- Purpose: hold the outer end of a free-turning guide roller on top of a load-carrying vehicle.
- Datum: the roller's axis. The roller is 30 mm in diameter, and hanging bars roll across its top, so nothing may stand higher than it does.
- The roller's fixed axle ends in an M6 thread, clamped by a screw along the axis. Its end face lies 0.5 short of this part's inner face, and a shim fills the gap.
- Below runs the arm that carries it: a steel tube 20 wide and 40 high, parallel to the axis, its top 38 below it. The tube's square-cut end is in the plane of this part's inner face, and should be closed.
- At the vehicle's lowest position about 11 mm is free under the tube.
- A swinging bar may knock the axle end with 500 N along the axis.
- Dry hall, painted with the arm; 800 a year.

The tube's open end and the axle's end face lie almost in one plane, so a flat plate across both holds the roller and closes the tube. I cut it by laser from 12 mm S235 and weld it to the tube.

It is 30 wide, as wide as the roller, and stands 5 past the tube on each side, which gives the weld a ledge. For the same reason it reaches 80 below the axis, 2 past the tube's underside. The top ends 14 above the axis, 1 lower than the roller, and its corners are rounded by 10 so that a bar slides on instead of catching. Level with the roller would be too high: the M6 screw has 0.3 of play all round in its 6.6 hole, so the roller can sit that much low, and a level plate would then stand 0.3 above it, plus its paint. At 14 the plate still ends 0.7 below the roller, less its paint.

The knock bends the plate over the 38 mm above the tube: 500 x 38 / (30 x 12² / 6) = 26 MPa. That leaves ample room for the weld. One 6.6 hole takes the axle's screw.

The part in FreeCAD (millimetres):

```python
"""Outer post."""

import FreeCAD as App
import Part
from FreeCAD import Vector

PLATE_T = 12
MOVING_Z = 478
ARM_Z = MOVING_Z + PLATE_T
ROLLER_D = 30
ROLLER_Z = 568
ROLLER_POST_T = 12
POST_TOP = ROLLER_D / 2 - 1  # the screw's play lets the roller sit 0.3 low
CLEAR = {3: 3.4, 4: 4.5, 5: 5.5, 6: 6.6, 8: 9, 10: 11}
high = ROLLER_Z - ARM_Z + 2

post = Part.makeBox(ROLLER_D, high + POST_TOP, ROLLER_POST_T, Vector(-ROLLER_D / 2, -high, 0))
corners = [
    e
    for e in post.Edges
    if abs(e.CenterOfMass.y - POST_TOP) < 0.01 and abs(e.CenterOfMass.z - ROLLER_POST_T / 2) < 0.01
]
post = post.makeFillet(10, corners)
post = post.cut(Part.makeCylinder(CLEAR[6] / 2, ROLLER_POST_T + 2, Vector(0, 0, -1)))

result = post
Part.show(result)
```
